- The beam of a weighing cell. It turns by 0.23 degrees about a hinge line, the datum: y rearward, z up.
- Two pivot strips: M3 screws from the front at x ±17, z −4.5, on faces at y 0.4.
- Load strip: M3 from the front at x 0, z 4.5, on a face at y −4.6. Its hinge, at z 0, must stay free. It pulls down with up to 6 N.
- Coil: M3 from below at y 45, seat z −7.5. Counterweight: M3 from above at y 36, seat z −1.5.
- Stop: groove 2.1 high at z −4.5 in a screw at x 8, y 71.5; radius 1.5 in the groove, 3 outside.
- Optical sensor: gap 3 wide, y 74.5 to 80.5, shines across it on a photodiode split at z −4.5.
- Fixture pins, 2.5 mm, along x at y 22 and 59, z −4.5.
- Room behind the pivots: 24 wide from y 8 on, and above z 0.5 from y 0.4 on. Strong magnet nearby. 20,000 a year.

The magnet rules out steel, and the outline, wide at the pivots and thin at the sensor, would waste most of a milled block. So it is die-cast in A380 and machined only where position counts.

The parting plane runs through the middle of the 6 mm beam, with 2 degrees of draft both ways. A crossbar 44 mm wide reaches the two pivots; behind it the beam narrows to 6 mm and widens to 9 mm at counterweight and coil.

The load strip needs its screw above the hinge line, so a nose stands up in front. Its face is milled 0.5 mm deeper below the clamped part, which leaves the hinge free. The pivot faces are milled too, since these seats set the 5 mm short arm.

At the rear a tab 1.5 mm thick enters the stop's groove with 0.3 mm above and below. The beam ends in a 1.5 mm vane with a 0.6 mm slot that passes the sensor's light.

The model, in CadQuery:

```python
"""Lever. The hinge line, the brief's datum, lies here at y = 51, z = 4.5; z = 0 is the parting plane."""

from math import radians, tan
import cadquery as cq

SIDES = (-1, 1)
FLEX_T = 0.8
LOAD_Y, SHORT_ARM, LONG_ARM = 46, 5, 45
PIVOT_Y = LOAD_Y + SHORT_ARM
NOSE_Y = LOAD_Y + FLEX_T / 2
SEAT_Y = PIVOT_Y + FLEX_T / 2
COIL_Y = PIVOT_Y + LONG_ARM
SEAT_ZS = (52, 60)
LEVER_Z = 47
LEVER_T = 6
PIVOT_X = 17
PIVOT_PITCH = 9
NOSE_W, NOSE_L, NOSE_RELIEF, NOSE_STOCK, CROSSBAR_T = 8, 6.6, 0.5, 0.8, 6
STOP_AT = (8, 122.5)
TAB_T = 1.5
TAB_W = 4.4
VANE_Y, VANE_T, VANE_SLOT = 130.5, 1.5, (0.6, 4)
TRIM_Y = 87
JIG_D = 2.5
LEVER_JIG = [(73, 0), (110, 0)]


def plan(half, inset=0):
    """The corners of an outline that is symmetric about x = 0, moved in by inset."""
    ring = [cq.Vector(x, y) for x, y in half] + [cq.Vector(-x, y) for x, y in reversed(half)]
    inward = [cq.Vector(0, 0, 1).cross(b - a).normalized() for a, b in zip(ring, ring[1:] + ring[:1])]
    corners = [p + (m + n) * (inset / (1 + m.dot(n))) for p, m, n in zip(ring, inward[-1:] + inward[:-1], inward)]
    return [(c.x, c.y) for c in corners]


def prism(half, z0, z1, inset, draft):
    """A plan raised from z0 to z1; it narrows upward by the draft angle."""
    return (
        cq.Workplane("XY", origin=(0, 0, z0))
        .polyline(plan(half, inset)).close()
        .workplane(offset=z1 - z0)
        .polyline(plan(half, inset + (z1 - z0) * tan(radians(draft)))).close()
        .loft(ruled=True)
    )


def rib(x0, x1, y0, y1, z0, z1, draft=1):
    """A block of that size at z0, which narrows toward z1."""
    return (
        cq.Workplane("XY", origin=((x0 + x1) / 2, (y0 + y1) / 2, z0))
        .rect(x1 - x0, y1 - y0)
        .extrude(z1 - z0, taper=draft)
    )


LEVER_SEATS = [((0, NOSE_Y, PIVOT_PITCH), NOSE_L), *[((s * PIVOT_X, SEAT_Y, 0), CROSSBAR_T) for s in SIDES]]  # mouth and length of each thread


def lever_plan(stock):
    return [(11, SEAT_Y + 1), (11, SEAT_Y - stock), (22, SEAT_Y - stock), (22, SEAT_Y + CROSSBAR_T), (10, SEAT_Y + CROSSBAR_T), (3, SEAT_Y + 16),
            (3, TRIM_Y - 8), (4.5, TRIM_Y - 4), (4.5, COIL_Y + 4), (2, COIL_Y + 9), (2, STOP_AT[1] - 5), (VANE_T / 2, STOP_AT[1] + 3), (VANE_T / 2, VANE_Y)]


def lever_casting():
    nose = (-NOSE_W / 2, NOSE_W / 2, NOSE_Y - NOSE_STOCK, NOSE_Y + NOSE_L, 0)
    upper = prism(lever_plan(0.4), 0, LEVER_T / 2, 0, 2).union(
        rib(0, STOP_AT[0] - 1.8, STOP_AT[1] - TAB_W / 2, STOP_AT[1] + TAB_W / 2, 0, TAB_T / 2, 2)
    )
    return (
        upper.union(upper.mirror("XY"))
        .union(rib(*nose, LEVER_T / 2, 2).mirror("XY"))
        .union(rib(*nose, SEAT_ZS[1] - LEVER_Z, 2))
    )


lever = lever_casting()
for x0, x1, y, top in ((-6, 6, NOSE_Y, 15), (-6, 6, NOSE_Y + NOSE_RELIEF, SEAT_ZS[0] - LEVER_Z), (10, 23, SEAT_Y, 5), (-23, -10, SEAT_Y, 5)):
    lever = lever.cut(rib(x0, x1, y - 2, y, -LEVER_T, top, 0))
for mouth, length in LEVER_SEATS:
    lever = lever.cut(cq.Workplane("XZ", origin=mouth).circle(1.5).extrude(-(length + 1)))
lever = (
    lever
    .cut(cq.Workplane("XY").pushPoints([(0, COIL_Y), (0, TRIM_Y)]).circle(1.5).extrude(LEVER_T, both=True))
    .cut(cq.Workplane("YZ").pushPoints(LEVER_JIG).circle(JIG_D / 2).extrude(PIVOT_X, both=True))
    .cut(cq.Workplane("XY", origin=(0, VANE_Y, 0)).box(2 * VANE_T, 2 * VANE_SLOT[1], VANE_SLOT[0]))
)

result = lever
```
